Two identical halves, entering a bobbin from opposite ends and meeting at its middle, form the magnetic circuit of a small flyback transformer that isolates a protection relay's supply of up to 3.8 W. The bobbin's bore is 4.9 mm square at the middle; its cheeks are 11.0 mm wide and measure 11.1 mm over their outer faces, the finished coil is 10.3 mm square, and the secondary's wire wraps begin 13.2 mm from the middle along the bore, from which the core must stay 5 mm away. Its 60 primary turns should give about 500 µH at the converter's switching frequency, in air of 68 °C, and 40,000 halves a year are wanted.

A flyback transformer stores each pulse's energy in an air gap, so the core has to set that gap as well as fit the bobbin. MnZn ferrite is pressed and fired to an E 16/8/5 shape; at switching frequency, eddy currents would heat solid steel.

The middle leg is 4.5 mm square and enters the 4.9 mm bore freely. It is 0.1 mm shorter than the outer legs, so two halves leave 0.2 mm. With 60 turns that gives µ0 x 60² x 20.3 mm² / 0.2 mm = 460 µH, and the field spreading round the gap adds some more. The outer legs are ground flat and touch, so the gap needs no spacer and lies inside the coil.

The outer legs are 2.2 mm wide and together have 19.8 mm², close to the middle leg's section. The window, 11.6 mm wide and 5.9 mm deep, clears the cheeks by 0.3 mm a side. Each half is 8 mm long, which leaves 5.2 mm to the secondary's wraps.

CAD program (FreeCAD, mm):

```python
"""One half of the ferrite core.

x runs along the bore from the bobbin's middle; z = 0 is the bobbin's underside, 7.5 below the bore's axis.
"""

import FreeCAD as App
import Part
from FreeCAD import Vector

E_W, E_L, E_T, E_WINDOW, E_GAP = 16, 8, 4.5, (5.9, 11.6), 0.1
COIL_Z = 7.5

z = COIL_Z - E_T / 2
core = Part.makeBox(E_L, E_W, E_T, Vector(0, -E_W / 2, z))
window = Part.makeBox(E_WINDOW[0], E_WINDOW[1], E_T, Vector(0, -E_WINDOW[1] / 2, z))
leg = Part.makeBox(E_L - E_GAP, E_T, E_T, Vector(E_GAP, -E_T / 2, z))
core = core.cut(window).fuse(leg).removeSplitter()

result = core
Part.show(result)
```
